The welded base of a packing machine needs a cross member under the feet of its two columns; two are used in each machine, 80 a year. It is welded between two side channels 1,065 mm apart, and its top must lie 80 mm above its underside, level with theirs. Measured from the middle of its length, M12 foot bolts come down through its top at -517.5, -357.5, 32.5 and 192.5 mm, all on one line along the member. Nobody can hold a nut underneath once the base is welded. When the machine is loaded at one end, each bolt pulls up with as much as 1.6 kN. The hall is dusty and dry, and the base is painted after welding.

The member has to be 80 mm high, weld easily at both ends and offer a flat top with room for a nut below. An 80 x 45 channel with 5 mm walls does that when it lies with its web upright: the upper flange takes the foot, and its open side lets the welder reach the nuts. A closed tube would hide them.

I saw it to 1,065 mm. The four 14 mm holes stand 22.5 mm from the web's outer face, in the middle of the flange. There 1.6 kN bends the flange with 1.6 kN x 20 mm; spread over about 54 mm of its length that is some 140 MPa, under the 235 MPa of S235. The outermost hole is only 15 mm from the end, where the weld to the side channel supports the flange. The holes are drilled in a jig, so that both members match the foot. The web has two slots of 190 x 20 mm, and the drilled flange two further 9 mm holes.

CAD program (FreeCAD, mm):

```python
"""Foot member, drawn lying on its web: -y is up in the machine, and x = 0 is the middle of its length."""

import FreeCAD as App
import Part
from FreeCAD import Vector

BACK = Vector(0, 1, 0)
SIDES = (-1, 1)
CLEARANCE = {3: 3.4, 4: 4.5, 5: 5.5, 6: 6.6, 8: 9, 10: 11, 12: 14}
BASE_H, FLANGE, WEB = 80, 45, 5
BASE_X = 162.5
MEMBER_LENGTH = 1065
WEB_SLOT, WEB_SLOT_X = (190, 20), 407.5
COLUMN_X = 275
FOOT_BOLTS = (160, 170)


def plain(d, depth, points, way):
    return [Part.makeCylinder(d / 2, depth, Vector(*p), way) for p in points]


def clear(m, depth, points, way):
    return plain(CLEARANCE[m], depth, points, way)


def slot(length, width, depth, place):
    """A round-ended slot along the x axis, down from its place."""
    r = width / 2
    x = length / 2 - r
    a, b, c, d = Vector(-x, -r, 0), Vector(x, -r, 0), Vector(x, r, 0), Vector(-x, r, 0)
    plan = Part.Wire([
        Part.LineSegment(a, b).toShape(),
        Part.Arc(b, Vector(x + r, 0, 0), c).toShape(),
        Part.LineSegment(c, d).toShape(),
        Part.Arc(d, Vector(-x - r, 0, 0), a).toShape(),
    ])
    return Part.Face(plan).extrude(Vector(0, 0, -depth)).translated(place)


def channel(length):
    w, h = BASE_H / 2, FLANGE
    section = [(-w, 0), (w, 0), (w, h), (w - WEB, h), (w - WEB, WEB), (WEB - w, WEB), (WEB - w, h), (-w, h)]
    points = [Vector(-length / 2, y, z) for y, z in section]
    return Part.Face(Part.makePolygon(points + points[:1])).extrude(Vector(length, 0, 0))


def make_base_member():
    return channel(MEMBER_LENGTH).cut([slot(*WEB_SLOT, WEB, Vector(s * WEB_SLOT_X, 0, WEB)) for s in SIDES])


FOOT_MEMBER_HOLES = (clear(12, WEB, [(s * COLUMN_X + t * FOOT_BOLTS[0] / 2 - BASE_X, -BASE_H / 2, FLANGE / 2) for s in SIDES for t in SIDES], BACK)
                     + plain(9, WEB, [(x, -BASE_H / 2, FLANGE / 2) for x in (-195, 360)], BACK))

result = make_base_member().cut(FOOT_MEMBER_HOLES)
Part.show(result)
```
